This is the hinged upper part of a current transformer that an installer opens and shuts by hand round a 16 mm conductor; it must open past 90°, and 150,000 a year are needed for indoor use. From the hinge axis (x to the latch, z up, in mm), a 2 mm pin runs between body lugs 17.6 apart, the body's rim is at z 0 from x 2.85 to 32.35, and a catch 4.2 wide stands out 1.4 from its far side, with a ramp above and a square shoulder below at z -8. The jaw holds a loose core half, 26 × 13 with its top at z 16.5, under a spring 3.3 high that pushes up with about 6 N (estimated), and a liner whose four hooks, 2.4 wide, sit at x 10.4 and 24.8, z 19.5; the conductor's window is centred at x 17.6, 16.2 wide, with its crown at z 11.1.

The jaw must hinge, latch and house the core half, and the latch bends at every use. Flame-retardant PA6 bears that, and one injection moulding does all three jobs. It is a hood of 29.5 × 18.5 mm with 1.2 mm walls and a round-headed opening at each end for the conductor.

The latch is a 1.5 mm thick tab with a slot that drops over the catch, 0.9 mm under its shoulder. Lifting it just clear strains the tab by at most 1.5 × 1.5 × 0.9 / 8.4² = 2.9%, and less in fact because the jaw's wall gives too. The rim stays 0.4 mm above the body, so the jaw can be pressed a little too far and the tab can snap in.

The knuckle is 17.2 mm wide and bored 2.2 mm to turn freely on the pin. Its square heel meets the body's side at 96°, which stops the jaw just past upright.

Four notches in the top, 3 mm wide, let the liner's hooks catch on the end walls.

CAD program (CadQuery, mm):

```python
"""Jaw. The hinge axis, the brief's datum, is at x -17.6, z 29 here; x still runs to the latch and z up."""

import cadquery as cq
from math import radians, sqrt, tan

DRAFT, SHUT_OFF = 0.6, 3
SLOPE = tan(radians(DRAFT))
PLAY = 0.2  # between mouldings that move
FIT = 0.1  # between mouldings that stay
CT_W = 29.5
CT_H = 29
JAW_W = CT_W
JAW_D = 18.5
JAW_TOP = 50
JAW_R = 1
JAW_WALL = 1.2
JAW_RIM = CT_H + 2 * PLAY  # lets the jaw overtravel until its tab drops in
WINDOW = 16.2
WINDOW_Z = 32
NOTCH_X, NOTCH_W, NOTCH_IN, NOTCH_Z, DIMPLE_D = 7.2, 3, 2.4, 48.5, 3
HINGE_X = -17.6
KNUCKLE_R = 2.6
KNUCKLE_W = 17.2
GUSSET = 5
PIN_D = 2
TAB_W = 10
TAB_T = 1.5
TAB_TOP = 32
TAB_END = 17
TAB_SLOT = 5
CATCH_Z = 21
TAB_X = CT_W / 2 + 2 * PLAY + TAB_T / 2


def corners(x, y):
    return [(i * x, j * y) for i in (-1, 1) for j in (-1, 1)]


def pad(w, h, z0, z1, at=(0, 0), taper=DRAFT):
    """A rectangle sketched at z0 and lofted to z1, narrowing by the draft."""
    inset = 2 * abs(z1 - z0) * tan(radians(taper))
    return (
        cq.Workplane("XY", origin=(at[0], at[1], z0))
        .rect(w, h)
        .workplane(offset=z1 - z0)
        .rect(w - inset, h - inset)
        .loft()
    )


def rounded_block(w, h, top, r):
    """A drafted block with rounded corners, from the jaw's rim up to top."""
    plan = cq.Sketch().rect(w, h).vertices().fillet(r)
    return (
        cq.Workplane("XY", origin=(0, 0, JAW_RIM))
        .placeSketch(plan)
        .extrude(top - JAW_RIM, taper=DRAFT)
    )


def arch(width, centre, depth):
    """A round-headed opening along y that widens by the draft down to the jaw's rim."""
    foot = width / 2 + (centre - JAW_RIM) * SLOPE
    return (
        cq.Workplane("XZ")
        .moveTo(-width / 2, centre)
        .lineTo(-foot, JAW_RIM)
        .lineTo(foot, JAW_RIM)
        .lineTo(width / 2, centre)
        .threePointArc((0, centre + width / 2), (-width / 2, centre))
        .close()
        .extrude(depth / 2, both=True)
    )


side = JAW_W / 2 - 0.5
jaw = rounded_block(JAW_W, JAW_D, JAW_TOP, JAW_R).faces(">Z").edges().fillet(0.6)

# the knuckle's square heel stops the open jaw on the body
knuckle = (
    cq.Workplane("XZ")
    .moveTo(HINGE_X - KNUCKLE_R, CT_H)
    .lineTo(HINGE_X - KNUCKLE_R, CT_H - KNUCKLE_R)
    .lineTo(HINGE_X, CT_H - KNUCKLE_R)
    .threePointArc(
        (HINGE_X + KNUCKLE_R / sqrt(2), CT_H + KNUCKLE_R / sqrt(2)),
        (HINGE_X - KNUCKLE_R, CT_H),
    )
    .close()
    .extrude(KNUCKLE_W / 2, both=True)
)
gusset = (
    cq.Workplane("XZ")
    .polyline([(HINGE_X, JAW_RIM), (-side, JAW_RIM), (-side, CT_H + GUSSET), (HINGE_X - 1.3, CT_H + 2.2)])
    .close()
    .extrude(KNUCKLE_W / 2, both=True)
)
pin_hole = (
    cq.Workplane("XZ")
    .moveTo(HINGE_X, CT_H)
    .circle(PIN_D / 2 + FIT)
    .extrude(KNUCKLE_W / 2, both=True)
)
jaw = jaw.union(knuckle.union(gusset)).cut(pin_hole)

# slotted latch tab
root = TAB_X + TAB_T / 2 - side
tab_root = (
    cq.Workplane("XY", origin=(side + root / 2, 0, JAW_RIM))
    .rect(root, TAB_W)
    .extrude(TAB_TOP - JAW_RIM, taper=DRAFT)
)
jaw = jaw.union(tab_root).union(pad(TAB_T, TAB_W, JAW_RIM, TAB_END, (TAB_X, 0)))
for end, taper in ((TAB_TOP, -DRAFT), (CATCH_Z, SHUT_OFF)):
    jaw = jaw.cut(pad(4, TAB_SLOT + 3 * PLAY, JAW_RIM, end, (JAW_W / 2 + 2, 0), taper))

jaw = jaw.cut(rounded_block(JAW_W - 2 * JAW_WALL, JAW_D - 2 * JAW_WALL, JAW_TOP - JAW_WALL, 0.5))
jaw = jaw.cut(arch(WINDOW, WINDOW_Z, JAW_D))
for at in corners(NOTCH_X, JAW_D / 2):  # the liner hooks in here
    jaw = jaw.cut(pad(NOTCH_W, 2 * NOTCH_IN, JAW_TOP, NOTCH_Z, at))
dimple = cq.Workplane("XY", origin=(0, 0, JAW_TOP)).circle(DIMPLE_D / 2).extrude(0.3, both=True)
jaw = jaw.cut(dimple)

result = jaw
```
